A teat-finding laser looks out of a milking arm's head through an opening 84 mm wide and 32 mm high in a folded steel hood, and this part closes the opening from inside while letting the light through. From the opening's edges, the hood's inner face stays flat for 7.8 mm above, 31 mm below and 55 mm to each side, and near the upper edge the laser's housing stands 5 mm behind that face. Milk, manure and washing water reach the outside every day, and 200 are needed a year.

This is a flat window, so I cut it from clear 3 mm acrylic sheet by laser. That needs no tool and leaves smooth edges.

The margin round the opening has to carry a sealing bond. At the sides there is plenty of room, and the pane overlaps by 10 mm. Above, the flat ends after 7.8 mm, where the hood's bend begins. A 10 mm margin would ride up on the bend and hold the pane off the sheet, so there it is 6 mm. The lower edge matches it, so the pane has no wrong way up. The result is 104 × 44 mm.

Thickness is limited from behind. With 5 mm between hood and laser, a 3 mm pane leaves about 2 mm. The corners have 4 mm radii, as sharp corners in acrylic chip and start cracks.

The model, in build123d:

```python
"""Laser pane."""

from functools import cache
from build123d import *

WINDOW = (84, 32)
ADD = Mode.ADD
WAY = {"x": (1, 0, 0), "y": (0, 1, 0), "z": (0, 0, 1), "-x": (-1, 0, 0), "-y": (0, -1, 0), "-z": (0, 0, -1)}


def across(axis, at):
    return {"x": Plane.YZ.offset(at), "y": Plane.XZ.offset(-at), "z": Plane.XY.offset(at)}[axis]


def outline(plane, corners):
    """A closed sketch. A third number on a corner is its radius."""
    with BuildSketch(plane) as sketch:
        with BuildLine():
            Polyline(*[corner[:2] for corner in corners], close=True)
        make_face()
        for u, v, *radius in corners:
            if radius and radius[0]:
                fillet(sketch.vertices().sort_by_distance((u, v, 0))[0], radius[0])
    return sketch.sketch


def pad(axis, a, b, corners, mode=ADD):
    extrude(outline(across(axis, a), corners), b - a, dir=WAY[axis], mode=mode)


def rect(u0, u1, v0, v1, r=0):
    return [(u0, v0, r), (u1, v0, r), (u1, v1, r), (u0, v1, r)]


def centred(width, height, r=0, at=(0, 0)):
    return rect(at[0] - width / 2, at[0] + width / 2, at[1] - height / 2, at[1] + height / 2, r)


@cache
def make_laser_pane():
    with BuildPart() as piece:
        pad("z", 0, 3, centred(WINDOW[1] + 12, WINDOW[0] + 20, 4))
    return piece.part


result = make_laser_pane()
```
